In the fast stage of a crawler's travel gear, each planet gear turns on a pin that is held at one end only.

- The pin sits in a steel carrier disc, 12 mm thick, with a reamed 18 H7 through hole. Nothing may stand proud of the disc's back.
- The planet is 20 mm wide and runs on a needle cage of 20 mm bore, directly on the pin. A 1 mm thrust washer lies at each side, and the stack needs 0.3 mm of play.
- The planet must be removable from the front.
- Load is 4.2 kN across the middle of the planet, and it reverses whenever the machine changes direction.
- A cover lies 27 mm in front of the disc.
- Yearly need: 1,200.

A reversing load on an overhung pin works it out of its hole, so the fit matters most. The tail is 18.06 mm in the 18 H7 hole, a heavy press, and stops 0.5 mm short of the disc's back. A shoulder sets its depth, with a relief behind it so the shoulder seats fully.

Needles need a hard, ground track: 16MnCr5, turned from bar, case-hardened, then ground on the 20 mm raceway and the tail.

The weakest section is the 17.4 mm relief. 4.2 kN at 12.5 mm gives 53 N m, or about 102 MPa.

Washers, planet and play add up to 22.3 mm. There a groove takes a standard 20 mm circlip, so the planet comes off from the front. The pin ends at 25.3 mm, 1.7 short of the cover.

The part in OpenSCAD (millimetres):

```openscad
// First planet pin.

$fn = 96;

FAST_W = 20;
NEEDLE = [20, 26, 20];
THRUST_WASHER = [20, 35, 1];
PLANET_PLAY = 0.3;
PIN_HEAD = 3;
SPIDER_T = 12;
PIN_TAIL = 18;
SHAFT_CLIP = [19, 1.2, 1.3, 2.6, 4];  // DIN 471: groove, thickness, slot, back, lug
PIN_PRESS = 0.03;  // on the radius, about H7/x6: the first planet pins are overhung, and their load reverses

PIN_CLIP_Z = FAST_W + 2 * THRUST_WASHER[2] + PLANET_PLAY;
PIN_BOTTOM = 0.5 - SPIDER_T;
PIN_TOP = PIN_CLIP_Z + PIN_HEAD;
TAIL_R = PIN_TAIL / 2 + PIN_PRESS;
RELIEF_R = PIN_TAIL / 2 - 0.3;
PIN_R = NEEDLE[0] / 2;
TAIL_CHAMFER = 0.8;
HEAD_CHAMFER = 0.3;

// A shaft circlip's groove, from z upward.
function clip_groove(r, clip, z) = [
    [r, z],
    [clip[0] / 2, z],
    [clip[0] / 2, z + clip[2]],
    [r, z + clip[2]]
];

PLANET_PIN = concat(
    [
        [0, PIN_BOTTOM],
        [TAIL_R - TAIL_CHAMFER, PIN_BOTTOM],
        [TAIL_R, PIN_BOTTOM + TAIL_CHAMFER],
        [TAIL_R, -1.5],
        [RELIEF_R, -1.5],
        [RELIEF_R, 0],
        [PIN_R, 0]
    ],
    clip_groove(PIN_R, SHAFT_CLIP, PIN_CLIP_Z),
    [
        [PIN_R, PIN_TOP - HEAD_CHAMFER],
        [PIN_R - HEAD_CHAMFER, PIN_TOP],
        [0, PIN_TOP]
    ]
);

module pin() {
    rotate_extrude()
        polygon(PLANET_PIN);
}

pin();
```
